In a chewing test machine the upper tooth is fixed during a test but set for height by hand. This part carries it.

Heights are from the part's lower end at the lowest setting:
- A 30 mm bore guides it from 131 to 183 mm. A split clamp grips it from 183 to 203 mm.
- It must slide up 48 mm from there and still be gripped.
- The tooth holder has a 9.96 mm shank, 16 mm long, under a 31 mm shoulder that seats on the lower end. It must be exchangeable from the rear with a hexagon key.
- A plate 12 mm thick, centred at 62 mm, is held to the rear by an M5 screw that enters 10 mm.
- Force at the tooth, 15 mm below the lower end: 1,000 N upward and 300 N sideways.

Five a year; dry, clean room air.

Sideways force settles the diameter. At the lowest setting 300 N acts 146 mm below the guide. On a 29.96 mm steel shaft that gives 17 MPa and 0.04 mm of bending. A 20 mm shaft would bend five times as much.

The material is stainless 303 bar, which turns well and needs no coating that the clamp would mark. It is faced and reamed on the lathe, then ground to slide in the 30 mm bore.

The socket is reamed 10 mm for 17 mm, 1 mm deeper than the shank. The holder therefore seats on its shoulder, and the upward 1,000 N goes into the end face. An M5 set screw from the rear, 9 mm up, holds the shank. A second M5 thread, 12 mm deep at 62 mm, takes the plate's screw.

At 264 mm long, the shaft stands 61 mm above the clamp at its lowest setting.

The part in build123d (millimetres):

```python
"""Stylus shaft."""

import math
from build123d import *

PITCH = {3: 0.5, 4: 0.7, 5: 0.8, 6: 1, 8: 1.25, 10: 1.5, 12: 1.75}  # metric coarse
TAP_DRILL = {3: 2.5, 4: 3.3, 5: 4.2, 6: 5, 8: 6.8, 10: 8.5, 12: 10.2}
LEAD_IN = 0.5  # chamfer at seats, spigots and shaft ends
RUN = 0.04  # play of running and slip fits, off the shaft
PLATE_T = 12
Z_GUIDE = 602
SHAFT_D = 30
SHAFT_L = 264
Z_SHAFT = 546
STYLUS_SHANK = 10
STYLUS_SHANK_L = 16
STYLUS_SCREW_Z, GUIDE_SCREW_Z, GUIDE_SCREW_THREAD = 9, Z_GUIDE + PLATE_T / 2 - Z_SHAFT, 12  # along the shaft
UP = (Align.CENTER, Align.CENTER, Align.MIN)


def tan(degrees):
    return math.tan(math.radians(degrees))


C = LEAD_IN
SHAFT = [(0, 0), (SHAFT_D - RUN, 0, C), (SHAFT_D - RUN, SHAFT_L, 1), (0, SHAFT_L)]


def corners(profile):
    """A half section as (radius, z), with its chamfers cut."""
    plain, out = [Vector(p[0] / 2, p[1]) for p in profile], []
    for k, (p, here) in enumerate(zip(profile, plain)):
        sides = (plain[k - 1], plain[(k + 1) % len(plain)])
        out += [here + (q - here).normalized() * p[2] for q in sides] if len(p) > 2 else [here]
    return [(p.X, p.Y) for p in out]


def half_section(profile):
    with BuildSketch(Plane.XZ) as section:
        with BuildLine():
            Polyline(corners(profile), close=True)
        make_face()
    return section.sketch


def cutter(profile):
    with BuildPart(mode=Mode.PRIVATE) as tool:
        revolve(half_section(profile), Axis.Z)
    return tool.part


def point_of(drill):
    """Length of a 118 degree drill point."""
    return drill / 2 * tan(31)


def pilot_depth(m, depth, pitch=None):
    return depth + 2.5 * (pitch or PITCH[m])


def tapped_hole(m, depth, pitch=None):
    drill, end = m - pitch if pitch else TAP_DRILL[m], pilot_depth(m, depth, pitch)
    add(cutter([(0, 0), (m, 0), (m, -depth), (drill, -depth), (drill, -end), (0, -end - point_of(drill))]), mode=Mode.SUBTRACT)


def reamed_hole(d, depth, deeper=1):
    """A blind hole for a dowel or a shank, drilled 0.2 under and a little deeper."""
    pilot = [(d - 0.2, -depth), (d - 0.2, -depth - deeper)] if deeper else []
    add(cutter([(0, 0), (d + 0.6, 0), (d, -0.3), (d, -depth), *pilot, (0, -depth - deeper - point_of(d - 0.2))]), mode=Mode.SUBTRACT)


def under(z):
    """The underside at that height, with x kept; y counts backward there."""
    return Plane((0, 0, z), x_dir=(1, 0, 0), z_dir=(0, 0, -1))


with BuildPart() as shaft:
    revolve(half_section(SHAFT), Axis.Z)
    with Locations(under(0)):
        reamed_hole(STYLUS_SHANK, STYLUS_SHANK_L + 1)
    with Locations(Plane((0, 0, STYLUS_SCREW_Z), z_dir=(0, 1, 0))):
        Cylinder(5 / 2, SHAFT_D, align=UP, mode=Mode.SUBTRACT)  # M5 set screw
    with Locations(Plane((0, SHAFT_D / 2, GUIDE_SCREW_Z), z_dir=(0, 1, 0))):
        tapped_hole(5, GUIDE_SCREW_THREAD)

result = shaft.part
```
